Boards and wiring in a robot's wrist joint need a cover that a fitter can take off, that keeps out dust and splashes and that is safe to bump with a hand; 3,000 are made a year. Heights count from where the link's axis crosses the joint's: the metal housing, about 89 mm across, ends in a rim that climbs in an arc from 0 at the back through 26 to 47 at the front, with a rebate inside it 6.5 mm deep, whose wall has a radius of 42.5 mm about a centre 0.5 mm toward the back. Three posts with M3 threads end at 53.4, on a 71 mm circle at 16°, 136° and 256° from the front, wires reach up to 54, the seal at the rim is an O-ring of 1.5 mm cord, and the M3 button-head screws come with nylon sealing washers, 6 mm across and 0.5 mm thick.

Wires and knocks call for a tough insulating shell, and the slanted rim for a moulded one: PC-ABS with 3 mm walls, 4 mm along the rim. The top lies at 60 mm, which leaves the wires about 2 mm under the sunk disc in its face.

A seal squeezed downward would depend on the height of the posts. I squeeze it sideways instead. A lip enters the rebate with 0.1 mm of play and centres the cap; under it, a groove leaves the 1.5 mm cord 1.15 mm, a squeeze of 23%. A bead below the groove keeps the ring from sliding off the slant while the cap goes on. The groove is an undercut, so the mould needs slides.

The screws sit on 2 mm seats at the foot of drafted recesses, with their heads below the rounded crown. Their holes lead inside, past the O-ring, so each head needs its sealing washer.

The part in CadQuery (millimetres):

```python
"""Small cap."""

import math
import cadquery as cq


class Small:
    """J4 to J6, round a strain wave reducer of size 17."""
    belly_r, top_z = 44.6, 60
    seam_z = (0, 26, 47)
    collar_z = (14, 33, 50)
    rebate_x, rebate_r = -0.5, 42.5
    post_r, post_angles, cap_post, deck_turn = 35.5, (0, 120, 240), 20, 16


TAPER = math.tan(math.radians(1.2))  # of the barrel toward the cap
CAP_WALL, COLLAR_STEP, CROWN_H, CROWN_W, RECESS_W, SEAM_GAP = 3, 1, 5, 7, 7.5, 0.4
DISH_DEEP, DISH_SLOPE, DISH_INSET = 0.8, 0.8, 4.5  # the sunk disc in a cap's face, which ends so far inside its screws
GLAND = 1.15
BOSS_T = 2
REBATE_W = 3
REBATE_H = 6.5
PILOT_H = 1.5
PILOT_PLAY = 0.1
LIP_H = 4.8
GROOVE_H, BEAD_PLAY = 2.3, 0.2  # the O-ring's groove under the pilot
LEAD_IN = 0.5
DECK_Z = 4
SHEET = 1.2
RING_TOP = DECK_Z + SHEET
BOARD_T, LOW_POST, MID_POST = 1.6, 17, 8
ENCODER_Z = RING_TOP + LOW_POST
DRIVE_Z = ENCODER_Z + BOARD_T + MID_POST
DRIVE_TOP = DRIVE_Z + BOARD_T
CLEAR = {2: 2.4, 3: 3.4, 4: 4.5, 5: 5.5, 10: 11}


def scoop(r, angle, z0, w0, z1, w1):
    """A drafted pocket, round about a point at radius r and open to the outside."""
    return (
        cq.Workplane("XY", origin=(0, 0, z0))
        .moveTo(r + 30, w0 / 2)
        .lineTo(r, w0 / 2)
        .threePointArc((r - w0 / 2, 0), (r, -w0 / 2))
        .lineTo(r + 30, -w0 / 2)
        .close()
        .workplane(offset=z1 - z0)
        .moveTo(r + 30, w1 / 2)
        .lineTo(r, w1 / 2)
        .threePointArc((r - w1 / 2, 0), (r, -w1 / 2))
        .lineTo(r + 30, -w1 / 2)
        .close()
        .loft(ruled=True)
        .rotate((0, 0, 0), (0, 0, 1), angle)
    )


def barrel_r(j, z):
    """Radius of a module's barrel: a cone toward the cap."""
    return j.belly_r - TAPER * z


def slant_arc(j, heights):
    """Centre (x, z) and radius of a slanted edge, seen from the side."""
    arc = cq.Edge.makeThreePointArc(*[cq.Vector(x * j.belly_r, 0, z) for x, z in zip((-1, 0, 1), heights)])
    center = arc.arcCenter()
    return center.x, center.z, arc.radius()


def slant_z(j, heights, x):
    cx, cz, r = slant_arc(j, heights)
    return cz + math.sqrt(r * r - (x - cx) ** 2)


def above(j, heights, lift=0):
    """All that lies above a slanted edge."""
    far = j.belly_r + 15
    back, middle, front = [(x, slant_z(j, heights, x) + lift) for x in (-far, 0, far)]
    return (
        cq.Workplane("XZ")
        .moveTo(*back)
        .threePointArc(middle, front)
        .lineTo(far, 2 * j.top_z)
        .lineTo(-far, 2 * j.top_z)
        .close()
        .extrude(far, both=True)
    )


def rim_ring(j, inner, outer, low, high, draft=0):
    """A ring that follows the seam: so far inside the rebate's wall, and between these heights over the seam.
    With draft it is cut from a cone, whose axis is shifted to make up for the seam's slant."""
    back, middle, front = [slant_z(j, j.seam_z, j.rebate_x + k * j.rebate_r) + (low + high) / 2 for k in (-1, 0, 1)]
    level, foot, top = (back + 2 * middle + front) / 4, -2 * REBATE_H, j.top_z
    section = [(j.rebate_r - inside + draft * (z - level), z) for inside, z in ((inner, foot), (outer, foot), (outer, top), (inner, top))]
    return (
        cq.Workplane("XZ")
        .polyline(section)
        .close()
        .revolve(360, (0, 0, 0), (0, 1, 0))
        .translate((j.rebate_x - draft * (front - back) / 2, 0, 0))
        .intersect(above(j, j.seam_z, low))
        .cut(above(j, j.seam_z, high))
    )


def cap_boss_z(j):
    return DRIVE_TOP + j.cap_post


def cone_ring(j, inner, outer):
    """What lies between two cones that run so far inside the barrel."""
    r0, r1 = j.belly_r + 5 * TAPER, barrel_r(j, j.top_z)
    return (
        cq.Workplane("XZ")
        .polyline([(r0 - inner, -5), (r0 - outer, -5), (r1 - outer, j.top_z), (r1 - inner, j.top_z)])
        .close()
        .revolve(360, (0, 0, 0), (0, 1, 0))
    )


def cap_dome(j, wall):
    """Skirt, rounded rim and sunk disc, so far under the skin."""
    shoulder, top, dish = j.top_z - CROWN_H, j.top_z - wall, j.post_r - DISH_INSET
    r = barrel_r(j, shoulder) - COLLAR_STEP
    return (
        cq.Workplane("XZ")
        .moveTo(0, -REBATE_H)
        .lineTo(j.belly_r + REBATE_H * TAPER - COLLAR_STEP - wall, -REBATE_H)
        .lineTo(r - wall, shoulder)
        .threePointArc((r - 2.5 - 0.6 * wall, j.top_z - 1.5 - 0.8 * wall), (r - CROWN_W, top))
        .lineTo(dish, top)
        .lineTo(dish - DISH_SLOPE, top - DISH_DEEP)
        .lineTo(0, top - DISH_DEEP)
        .close()
        .revolve(360, (0, 0, 0), (0, 1, 0))
    )


def cap_outside(j):
    body = cap_dome(j, 0).union(cone_ring(j, 2 * COLLAR_STEP, 0).cut(above(j, j.collar_z)))
    for a in j.post_angles:
        body = body.cut(scoop(j.post_r, a + j.deck_turn, cap_boss_z(j) + BOSS_T, RECESS_W, j.top_z + 1, RECESS_W + 0.6))
    screws = (
        cq.Workplane("XY", origin=(0, 0, cap_boss_z(j)))
        .polarArray(j.post_r, j.deck_turn, 360, len(j.post_angles))
        .circle(CLEAR[3] / 2)
        .extrude(j.top_z - cap_boss_z(j))
    )
    return body.cut(screws)


def cap_inside(j):
    body = cap_dome(j, CAP_WALL)
    for a in j.post_angles:
        body = body.cut(scoop(j.post_r, a + j.deck_turn, cap_boss_z(j), RECESS_W + 3.6, j.top_z + 1, RECESS_W + 4.2))
    return body


def cap_lip(j):
    """A pilot that centres the cap in the housing's rim and takes knocks, the O-ring's groove, and a bead that keeps the ring on the slant."""
    pilot = rim_ring(j, REBATE_W, PILOT_PLAY, -PILOT_H, SEAM_GAP + 0.5, TAPER)
    floor = rim_ring(j, REBATE_W, GLAND, 0.5 - LIP_H, 0, TAPER)
    bead = rim_ring(j, REBATE_W, BEAD_PLAY, -LIP_H, -PILOT_H - GROOVE_H, TAPER)
    lead_in = bead.faces("<Z").val().outerWire().Edges()
    return pilot.union(floor).union(bead.newObject(lead_in).chamfer(LEAD_IN))


j = Small

result = (
    cap_outside(j)
    .intersect(above(j, j.seam_z, SEAM_GAP))
    .union(cap_lip(j))
    .cut(cap_inside(j))
)
```
